Two lift motors of a drone stand 740 mm apart on a boom, and this beam joins them to the wing. From the front motor's axis, M5 wing bolts pass at 334 and 471 mm, and M5 leg screws at 272 and 286. A PA12 block 17.7 mm square, bonded inside the beam from 258 to 481 mm, carries the clamping force of these four screws from wall to wall. Each motor's carrier has a stem 17.8 mm square that plugs in as far as 64 mm from its motor's axis and has a shoulder at 34; an M3 screw enters the stem from above at 58.5, and another from below at 44. Either motor can pull up with 64 N alone. The boom's shell leaves 25 mm of height and 38 of width, and the motor leads must pass alongside. We build 200 a year.

The worst case is the front motor at full thrust on its own: 64 x 334 = 21,400 N mm at the first wing bolt. A square tube of 20 mm with a 1 mm wall keeps a section modulus of 359 mm³ there after the bolt's holes, so the stress is 60 MPa. 6061-T6 yields at about four times that. With the tube bending between the wing bolts too, the motor rises by about 3.5 mm.

The 18 mm bore takes the 17.8 mm stems with 0.1 mm a side for glue, and the 20 mm outside leaves 9 mm on each flank for leads. This is a stock section, so the part is only sawn to 672 mm, from shoulder to shoulder, and drilled.

Four 5.5 mm holes go through both walls for the M5 screws. The block must be bonded in before these are tightened, or they squeeze the 1 mm walls in. The M3 screws need 3.4 mm holes in one wall only: two in the top, 24.5 mm from the ends, and two in the bottom, 10 mm from the ends.

The model, in OpenSCAD:

```openscad
// Boom core. x runs aft, with the front motor's axis at x = 54; z runs up from the middle of the tube.

$fn = 96;

// clearance holes by screw size
CLEAR_3 = 3.4;
CLEAR_5 = 5.5;
BOOM_X = 424;
ROTOR_PITCH = 740;
ROTOR_X = [BOOM_X - ROTOR_PITCH / 2, BOOM_X + ROTOR_PITCH / 2];
CORE = 20;
CORE_WALL = 1;
CORE_END = 34;
MOUNT_SCREW = 58.5;
MOTOR_PLUG_AT = 44;
BOOM_BOLTS = [388, 525];
LEG_SCREWS = [326, 340];

CORE_X = [ROTOR_X[0] + CORE_END, ROTOR_X[1] - CORE_END];
MOUNT_SCREWS = [ROTOR_X[0] + MOUNT_SCREW, ROTOR_X[1] - MOUNT_SCREW];
PLUG_X = [ROTOR_X[0] + MOTOR_PLUG_AT, ROTOR_X[1] - MOTOR_PLUG_AT];

module tube() {
    translate([CORE_X[0], 0, 0])
        rotate([90, 0, 90])
            linear_extrude(CORE_X[1] - CORE_X[0])
                difference() {
                    square(CORE, center = true);
                    square(CORE - 2 * CORE_WALL, center = true);
                }
}

difference() {
    tube();

    // through both walls
    for (x = concat(LEG_SCREWS, BOOM_BOLTS))
        translate([x, 0, 0])
            cylinder(d = CLEAR_5, h = 2 * CORE, center = true);

    // through the top wall only
    for (x = MOUNT_SCREWS)
        translate([x, 0, 0])
            cylinder(d = CLEAR_3, h = CORE);

    // through the bottom wall only
    for (x = PLUG_X)
        translate([x, 0, -CORE])
            cylinder(d = CLEAR_3, h = CORE);
}
```
